- Covers two circuit boards on the back of a humanoid's spine and shields their 48 V plugs from knocks.
- Datum: the spine's centre line; x to the back, z up from the waist joint.
- Spine: 50.8 mm square painted tube, with M3 threads in both sides at (14, 183) and (14, 437).
- Boards: 44 × 110 mm, centred at z 365 and 250. Their outer faces lie at x 35.8, with plugs and bent leads behind.
- A 24 mm loom comes up from below, its middle 19 mm off the spine.
- Leads leave at the top, and through the flanks at z 310 to 326 (side −y) and 195 to 211 (side +y).
- The boards give off some heat.
- It comes off for every change of a fuse.
- Quantity: 1 a year.

For a single cover with openings on five sides, printing in nylon powder needs no tool and no supports. PA12 insulates and stands being screwed on and off.

It is a trough with 2.5 mm walls that straddles the spine, with 0.2 mm of play a side over the paint. The inside runs from z 175 to 445, over both boards, and 50 mm back from the spine. That leaves 39.6 mm behind the boards for plugs and the bends of their leads.

Notches let the leads in and out. The lower end is open 26 mm wide for the loom, the upper end almost the full width, and each flank has one opening at its board's outlet. Twelve slots of 30 × 4 mm in the back let warm air out.

The flanks reach forward to x 6, past the M3 threads, so four screws from the sides hold it. The back edges are chamfered by 2 mm.

The model, in CadQuery:

```python
"""Hub cover. Straddles the spine's back over both hub boards; the leads leave by notches in its ends and flanks."""

import cadquery as cq

CLEAR = {3: 3.4, 4: 4.5, 5: 5.5, 6: 6.6, 8: 9, 10: 11, 12: 13.5}
FRAME_PLAY = 0.2
WALL = 2.5
LOOM_D = 26
CLIP_H = 19
HUB_OUTLETS = [(8, 38 - 19 * k) for k in range(4)]
SPINE = 50.8
HUB_BOARD_Z = {-1: 365, 1: 250}
HUB_COVER_Z, HUB_COVER_DEEP, HUB_COVER_SCREWS = (175, 445), 50, [(14, 183), (14, 437)]


def block(xs, ys, zs):
    centre = tuple(sum(span) / 2 for span in (xs, ys, zs))
    return cq.Workplane("XY", origin=centre).box(*(abs(b - a) for a, b in (xs, ys, zs)))


half, back, (low, high) = SPINE / 2 + FRAME_PLAY, SPINE / 2 + HUB_COVER_DEEP, HUB_COVER_Z
cover = (
    block((6, back + WALL), (-half - WALL, half + WALL), (low - WALL, high + WALL))
    .faces(">X")
    .edges()
    .chamfer(2)
    .cut(block((0, back), (-half, half), (low, high)))
    .cut(block((0, half), (-half, half), (low - 5, high + 5)))
    .cut(block((0, half + CLIP_H + LOOM_D / 2), (-LOOM_D / 2, LOOM_D / 2), (low - 5, low)))
    .cut(block((0, back - 12), (-half + 4, half - 4), (high, high + 5)))
)
for side, z in HUB_BOARD_Z.items():
    outlet = z + HUB_OUTLETS[3][1]
    cover = cover.cut(block((0, back - 12), (0, side * SPINE), (outlet - 36, outlet - 20)))
for z in range(low + 25, high - 10, 20):  # vents
    cover = cover.cut(block((back - 1, back + 5), (-15, 15), (z - 2, z + 2)))
screws = cq.Workplane("XZ").pushPoints(HUB_COVER_SCREWS).circle(CLEAR[3] / 2).extrude(SPINE, both=True)
cover = cover.cut(screws)

result = cover
```
